A flat aluminium adapter plate has to be centred on a robot's tool flange each time it is fitted. The ring that does this is a piece of its own.

- Flange: a recess 100 mm in diameter and 8 mm deep; its mouth is the datum, and the plate lies against it.
- Plate: 20 mm thick, with an 80 mm through bore. A spigot from the other side fills the bore's far 10 mm.
- The ring stays in the plate when the plate is taken off.
- Screws clamp the joint, so the ring only guides; at worst it bears 2.1 kN sideways before they are tight.
- Tools are changed by hand, with knocks and dust.
- Make 120 a year.

The plate comes off again and again, so the guiding edge should be harder than the aluminium behind it. C45, turned from tube, gives that with little waste.

There are two steps. The larger, 99.95 mm in diameter, enters the recess with 0.05 mm of play. It is 7 mm long and stops 1 mm short of the floor, so the plate always seats on the flange's face. The smaller is 80.06 mm in diameter, pressed into the plate's bore with 0.06 mm of interference, and 8 mm long, which leaves 2 mm to the spigot on the other side. The shoulder between them sets the depth.

A 70 mm bore leaves a 5 mm wall in the press fit. Half-millimetre chamfers lead both steps in. The ring is oiled, since paint would spoil its fits.

CAD program (build123d, mm):

```python
"""Centring ring."""

import math
from collections import namedtuple
from build123d import *

EDGE = 0.5
PLAY = 0.05
TIGHT = 0.03
SEAL_LEAD = (1.1, 3)
FLANGE_RECESS = 100
SPACER_BORE = 70
SUBTRACT = Mode.SUBTRACT


def outline(corners):
    """A sketch through corners (x, y) or (x, y, radius)."""
    with BuildSketch() as sketch:
        Polygon(*[c[:2] for c in corners], align=None)
        for x, y, r in (c for c in corners if len(c) > 2):
            fillet(sketch.vertices().sort_by_distance((x, y, 0))[0], r)
    return sketch.sketch


def revolved(corners, plane=Plane.XY):
    """The profile (r, z) or (r, z, radius), turned about the plane's normal."""
    with BuildPart() as part:
        with BuildSketch(Plane(plane.origin, plane.x_dir, -plane.y_dir)):
            add(outline(corners))
        revolve(axis=Axis(plane.origin, plane.z_dir))
    return part.part


def pilot_drill(holes):
    """Diameter and depth of the drill that opens these holes."""
    if holes.kind == "tap":
        return round(holes.d - holes.pitch + 0.01, 1), holes.depth + 2 * holes.pitch * (not holes.through)
    if holes.kind == "ream":
        return holes.d - 0.2, holes.depth + 0.6 * (not holes.through)
    return holes.d, holes.depth


def hole_solids(patterns):
    solids = []
    for holes in patterns.values():
        d, depth = pilot_drill(holes)
        wide, sunk = holes.counterbore or (holes.d, 0)
        profile = [(0, 2), (wide / 2, 2), *([(wide / 2, -sunk), (holes.d / 2, -sunk)] if sunk else [])]
        if holes.through:
            profile += [(holes.d / 2, -depth - 1), (0, -depth - 1)]
        elif holes.kind == "tap":
            profile += [(holes.d / 2, -holes.depth), (d / 2, -holes.depth), (d / 2, -depth), (0, -depth - 0.3 * d)]
        else:
            profile += [(holes.d / 2, -depth + 0.3 * (holes.d - d)), (0, -depth - 0.3 * d)]
        tool = revolved(profile)
        for k, p in enumerate(holes.points):
            solids.append(Plane(p, z_dir=holes.out[k] if isinstance(holes.out, list) else holes.out).location * tool)
    return solids


Round = namedtuple("Round", "start outer inner grooves inner_grooves leads", defaults=[(), (), (), ()])


def stepped(start, steps, side, leads=()):
    """The corners (r, z) of outer (side 1) or inner (side -1) steps, each standing edge chamfered."""
    corners = []
    for k, (d, end) in enumerate(steps):
        r, begin = d / 2, steps[k - 1][1] if k else start
        if not d:
            corners += [(0, begin), (0, end)]
            continue
        fall = [min(EDGE, side * (r - steps[j][0] / 2)) if 0 <= j < len(steps) else EDGE for j in (k - 1, k + 1)]
        (u0, v0), (u1, v1) = (SEAL_LEAD if (side, z) in leads else (size, size) for size, z in zip(fall, (begin, end)))
        corners += [(r - side * u0, begin), (r, begin + v0)] if fall[0] > 0 else [(r, begin)]
        corners += [(r, end - v1), (r - side * u1, end)] if fall[1] > 0 else [(r, end)]
    return [c for k, c in enumerate(corners) if not k or math.dist(c, corners[k - 1]) > 1e-6]


def step_at(steps, z):
    return next(d for d, end in steps if z < end)


def groove_solids(shape):
    return [revolved([(d / 2, z0), (mouth, z0), (mouth, z1), (d / 2, z1)])
            for grooves, steps, side in ((shape.grooves, shape.outer, 1), (shape.inner_grooves, shape.inner, -1)) for d, z0, z1 in grooves for mouth in [step_at(steps, z0) / 2 + side]]


CENTRING_RING = Round(-7, [(FLANGE_RECESS - PLAY, 0), (SPACER_BORE + 10 + 2 * TIGHT, 8)], [(SPACER_BORE, 8)])
shape = CENTRING_RING
patterns = None
cuts = ()

bore = stepped(shape.start, shape.inner or [(0, shape.outer[-1][1])], -1, shape.leads)
with BuildPart() as part:
    add(revolved(stepped(shape.start, shape.outer, 1, shape.leads) + bore[::-1]))
    for groove in groove_solids(shape):
        add(groove, mode=SUBTRACT)
    if patterns or cuts:
        add([*hole_solids(patterns or {}), *cuts], mode=SUBTRACT)

result = part.part
```
